The lid of a tube mixer slides on two upright posts, 350 mm apart, and presses a sponge of 292 × 206 mm onto 50 caps, which should sink in about 2 mm wherever they stand. This plate carries the sponge on its underside, midway between the posts; at each post a guide collar, 50 mm across and 13 mm high, sits under it, and a plastic sleeve of 29.1 mm passes up through it. The caps push back with about 60 N in all, hands press and lift the plate at its ends, and the complete lid may weigh 2 kg. It is wiped with ethanol and sweeps over the bench when opened; 2,000 a year.

Even pressure on the caps is a question of stiffness. Loaded with 60 N over 350 mm, a plate 216 mm wide and 4 mm thick in aluminium bends 5 × 60 × 350³ / (384 × 70,000 × 1,152) = 0.4 mm, a fifth of the 2 mm. At 3 mm it would bend 1 mm and leave the middle tubes half as well held. Steel of 4 mm would weigh 2.6 kg, over the limit for the whole lid; this plate weighs 0.9 kg.

So it is laser cut from 5052-H32, 400 × 216 mm, and painted. The length ends level with the collars.

Holes of 29.8 mm clear the sleeves. Round each lie four 3 mm holes on a 28 mm square for studs clinched in flush, so the top stays smooth to wipe. Corners are rounded to 55 mm, since they swing past people, and both faces are chamfered 0.5 mm.

CAD program (OpenSCAD, mm):

```openscad
// Clamp plate.

$fn = 96;

POST_X = 175;
PLATE_L = 400;
PLATE_W = 216;
PLATE_T = 4;
PLATE_R = 55;
SLEEVE_HOLE = 29.8;
COLLAR_STUDS = 14;
EDGE = 0.5;
eps = 0.01;

function corners(x, y) = [[-x, -y], [x, -y], [x, y], [-x, y]];

POSTS = [[-POST_X, 0], [POST_X, 0]];
COLLAR_HOLES = corners(COLLAR_STUDS, COLLAR_STUDS);
PLATE_HOLES = [for (p = POSTS, c = COLLAR_HOLES) p + c];

// Rounded plate, chamfered around its top and bottom edges
module blank() {
    hull()
        for (p = corners(PLATE_L / 2 - PLATE_R, PLATE_W / 2 - PLATE_R))
            translate(p) {
                cylinder(r = PLATE_R - EDGE, h = PLATE_T, $fn = 256);
                translate([0, 0, EDGE])
                    cylinder(r = PLATE_R, h = PLATE_T - 2 * EDGE, $fn = 256);
            }
}

module hole(r) {
    translate([0, 0, -eps])
        cylinder(r = r, h = PLATE_T + 2 * eps);
}

difference() {
    blank();
    for (p = POSTS)
        translate(p) hole(SLEEVE_HOLE / 2);
    for (p = PLATE_HOLES)
        translate(p) hole(1.5);
}
```
